- The lid of a gear housing, which also carries the terminal block for a welding lead.
- Datum: the middle of the housing's top, x along the spindle.
- Housing: 120 × 320 mm outside. Its two end walls are 12 thick, centred at x ±54, each with M5 threads at y ±80.
- Terminal block: an insulating base of 70 × 76 mm, centred at x 20, y −15. Two M5 screws come down through it at x 0, y −40 and y 10, and reach 5 mm below its foot.
- The gear's rim turns about 20 mm below the housing's top.
- Gears go in and out through the top, so the lid must come off.
- Load: the lead's weight, and a hand leaning with 300 N.
- Dust and spatter outside. 30 a year.

A flat plate does this job: it spans only 108 mm between its screw rows. S235 at 5 mm gives about 20 MPa under a leaning hand, taking 100 mm of its length as working: 300 × 108 / 4 / (100 × 5² / 6).

The terminal block really sets the thickness. Its screws need thread in the lid itself, and 5 mm gives an M5 one diameter. The screws then end flush with the underside, so nothing reaches toward the gear.

The outline matches the housing at 120 × 320 mm, which leaves no ledge. Four 5.5 mm holes sit over the end walls, and with those screws out the whole top is open for the gears.

It is laser-cut, then chamfered 0.3 mm from both sides, because it is handled at every inspection. There is no gasket groove, so it keeps out dust and spatter, not water.

The part in build123d (millimetres):

```python
"""Headstock cover."""

import math
from typing import NamedTuple
from build123d import *

NZ = (0, 0, -1)
COARSE = {3: 0.5, 4: 0.7, 5: 0.8, 6: 1, 8: 1.25, 10: 1.5, 12: 1.75}  # ISO 261 pitches
CLEAR = {3: 3.4, 4: 4.5, 5: 5.5, 6: 6.6, 8: 9, 10: 11, 12: 13.5}  # ISO 273 medium
SINK = {3: 6.5, 4: 8, 5: 10, 6: 11, 8: 14}  # counterbores for ISO 4762 heads
EDGE_BREAK = 0.3  # chamfer on the cut edges of plates that are too large to tumble


class Holes(NamedTuple):
    """Like holes: their mouths, the way they run, and their depth at full diameter."""

    d: float
    at: list
    depth: float
    way: tuple = NZ
    blind: bool = False
    thread: float = 0  # length of the thread; d is then its major diameter
    pitch: float = 0
    sink: tuple = ()  # counterbore: diameter, depth
    reamed: bool = False

    @property
    def core(self):
        return round(self.d - self.pitch, 1) if self.thread else self.d

    @property
    def counterdrilled(self):
        """The sink only clears the tap, and ends in a drill's cone."""
        return bool(self.sink) and self.sink[0] < 1.2 * self.d


def tapped(m, at, depth, way=NZ, blind=False, pitch=0, sink=()):
    pitch = pitch or COARSE[m]
    return Holes(m, at, depth + 3 * pitch * blind, way, blind, depth, pitch, sink)


def clear(m, at, depth, way=NZ, sunk=0):
    return Holes(CLEAR[m], at, depth, way, sink=(SINK[m], sunk) if sunk else ())


def grid(xs, ys, zs):
    return [(x, y, z) for x in xs for y in ys for z in zs]


def both(size, about=0):
    return [about - size, about + size]


def stepped(start, *lands, edge=0.5, bore=False):
    """A turned contour as (diameter, z) from lands (diameter, z where it ends); its outside corners are chamfered."""
    way, points = (-1 if bore else 1), []
    for k, (d, end) in enumerate(lands):
        before = way * (d - lands[k - 1][0]) if k else math.inf
        after = way * (d - lands[k + 1][0]) if k + 1 < len(lands) else math.inf
        points += [(d - 2 * way * edge, start), (d, start + edge)] if edge and before > 2 * edge else [(d, start)]
        points += [(d, end - edge), (d - 2 * way * edge, end)] if edge and after > 2 * edge else [(d, end)]
        start = end
    return points


HEAD_L = 120
HEAD_W = 320
HEAD_PLATE_T = 12
HEAD_COVER_T = 5
TERMINAL_AT = (20, -15)
TERMINAL_T = 20
BUS_X = 20
TERMINAL_HOLES = [clear(5, grid([-20], both(25), [TERMINAL_T]), TERMINAL_T, sunk=9), tapped(5, grid([BUS_X], both(8), [TERMINAL_T]), 13.5, blind=True), Holes(10, grid([BUS_X], both(26), [TERMINAL_T]), 6, blind=True)]
HEAD_COVER_SCREW_Y = [-80, 80]
HEAD_COVER_HOLES = [
    clear(5, grid(both((HEAD_L - HEAD_PLATE_T) / 2), HEAD_COVER_SCREW_Y, [HEAD_COVER_T]), HEAD_COVER_T),
    tapped(5, [(x + TERMINAL_AT[0], y + TERMINAL_AT[1], HEAD_COVER_T) for x, y, _ in TERMINAL_HOLES[0].at], HEAD_COVER_T),
]
CUT = Mode.SUBTRACT


def drill(table):
    """Cuts the holes of a table: core, thread at its major diameter, drill point and counterbore."""
    for holes in table:
        point = holes.core / 2 / math.tan(math.radians(59)) * holes.blind
        lands = [land for land in (holes.sink, (holes.d, holes.thread) if holes.thread else ()) if land]
        if not lands or lands[-1][1] < holes.depth:
            lands.append((holes.core, holes.depth))
        contour = [(0, 0), *stepped(0, *lands, edge=0), (0, holes.depth + point)]
        if holes.counterdrilled:
            contour[3] = (holes.d, holes.sink[1] + (holes.sink[0] - holes.d) / 2 / math.tan(math.radians(59)))
        cutter = Solid.revolve(Face(Wire.make_polygon([(d / 2, 0, z) for d, z in contour])), 360, Axis.Z)
        add([Plane(mouth, z_dir=holes.way) * cutter for mouth in holes.at], mode=CUT)


def level_faces(piece):
    return piece.faces().filter_by(Plane.XY).sort_by(Axis.Z)


def plate(x0, x1, y0, y1, t, holes=(), z=0, chamfered=0):
    """chamfered: 1 breaks the edges of the top face, 2 those of both."""
    with BuildPart() as piece:
        with BuildSketch(Plane.XY.offset(z)):
            with Locations((x0, y0)):
                Rectangle(x1 - x0, y1 - y0, align=Align.MIN)
        extrude(amount=t)
        if chamfered:
            chamfer(level_faces(piece)[-chamfered:].edges(), EDGE_BREAK)
        drill(holes)
    return piece.part


result = plate(*both(HEAD_L / 2), *both(HEAD_W / 2), HEAD_COVER_T, HEAD_COVER_HOLES, chamfered=2)
```
